While a holder is lowered into a glass dish, its steel post can knock the glass. We want a fender on the post, ten a year.

Datum: the post's axis, and the seat at its top as z = 0. The post is 10 mm round, with two flats 8 mm apart that face sideways, parallel to the line from post to glass. The flats end in a step at z = -22.3, below which the post runs on, round, to its foot at z = -47. A steel jaw closes the space above at z = -19. The fender goes on over the post's upper end before the jaw is there.

Once the holder is clamped, the glass stands 9.14 mm from the axis at this height. It leans 5° toward the post, and is 7.0 mm from the axis at the post's foot. The fender must not touch it then, or it would push the holder out of level. It must not turn or rattle, and has to stand 95 °C water. Nothing limits it sideways.

A fender between steel and glass should be rubber, and near-boiling water suggests silicone. Shore 60 A is firm enough to grip the post. The shape is flat, so it is cut from 3 mm white sheet, which leaves 0.3 mm under the jaw.

The ring is an oval of 22 x 17 mm, with its short axis toward the glass. Free, it reaches 8.5 mm from the axis, but the post widens the bore there from 4.76 to 5 mm from the axis, and can push the front out to 8.74 mm. That leaves 0.4 mm to the glass. In 95 °C water 3.7 mm of silicone grows by about 0.08 mm, so the ring stands 0.3 mm clear hot, and a cut edge in rubber is easily 0.1 mm out. With a short axis of 17.5 mm only 0.15 mm would be left cold, and the ring could touch the glass once the holder is clamped.

Inside the dish, with the post upright, the 17 mm ring meets the glass at least 1.3 mm before the post's foot does. But the lowest 25 mm of the post go in ahead of the ring, and nothing fends them: hold the post well away from the rim until the ring is inside.

The bore copies the post's section with its two flats, so the ring can't turn. It is cut 5% small, 7.6 mm across the flats, and holds by its own stretch.

A window on each side leaves a 1.5 mm web next to the flats. Toward the glass the ring is solid, with about 3.7 mm of rubber in front of the post.

CAD program (FreeCAD, mm):

```python
"""Loop. Fends the post off the glass once it is inside the rim: an oval, keyed on the post's flats, with a window at each side.

The post's axis is x = y = 0, and the line from post to glass runs along y. Here z = 0 is the ring's underside, which lies on the post's step, 22.3 below the seat at the post's top."""

import math

import FreeCAD as App
import Part
from FreeCAD import Vector

POST_D = 10
LOOP_OUT, LOOP_IN, LOOP_T = (22, 17), (16, 11), 3
LOOP_STRETCH = 1.05
LOOP_WEB = 1.5
LOOP_CORNER = 0.5
FLATS_AF = 8

across = FLATS_AF / LOOP_STRETCH

# Each corner's arc touches the web's straight side and the inner oval.
a, b = LOOP_IN[0] / 2, LOOP_IN[1] / 2
web_x = across / 2 + LOOP_WEB
corner_x = web_x + LOOP_CORNER
touch = math.acos(corner_x / a)
for _ in range(50):
    normal = math.hypot(b * math.cos(touch), a * math.sin(touch))
    touch = math.acos(corner_x / (a - LOOP_CORNER * b / normal))
normal = math.hypot(b * math.cos(touch), a * math.sin(touch))
corner_y = (b - LOOP_CORNER * a / normal) * math.sin(touch)

oval = Part.Ellipse(Vector(0, 0, 0), a, b)


def corner(side, end):
    """The arc that rounds one corner of a window; side and end are the signs of its x and y."""
    centre = Vector(side * corner_x, end * corner_y, 0)
    on_web = Vector(side * web_x, end * corner_y, 0)
    on_oval = Vector(side * a * math.cos(touch), end * b * math.sin(touch), 0)
    middle = (on_web - centre) + (on_oval - centre)
    middle.normalize()
    return Part.Arc(on_oval, centre + middle * LOOP_CORNER, on_web).toShape()


def window(side, angles):
    """A window on one side of the post, drawn anticlockwise, with the oval's arcs between the given angles."""
    edges = [Part.ArcOfEllipse(oval, start, end).toShape() for start, end in zip(angles, angles[1:])]
    edges.append(corner(side, side))
    edges.append(Part.makeLine(Vector(side * web_x, side * corner_y, 0), Vector(side * web_x, -side * corner_y, 0)))
    edges.append(corner(side, -side))
    return Part.Face(Part.Wire(edges)).extrude(Vector(0, 0, LOOP_T))


cuts = [
    window(1, (-touch, 0, touch)),
    window(-1, (math.pi - touch, math.pi + touch)),
]

bore = Part.makeCylinder(POST_D / LOOP_STRETCH / 2, LOOP_T).common(
    Part.makeBox(across, POST_D, LOOP_T, Vector(-across / 2, -POST_D / 2, 0))
)

outline = Part.Ellipse(Vector(0, 0, 0), LOOP_OUT[0] / 2, LOOP_OUT[1] / 2).toShape()
loop = Part.Face(Part.Wire([outline])).extrude(Vector(0, 0, LOOP_T))
for tool in cuts + [bore]:
    loop = loop.cut(tool)

result = loop
Part.show(result)
```
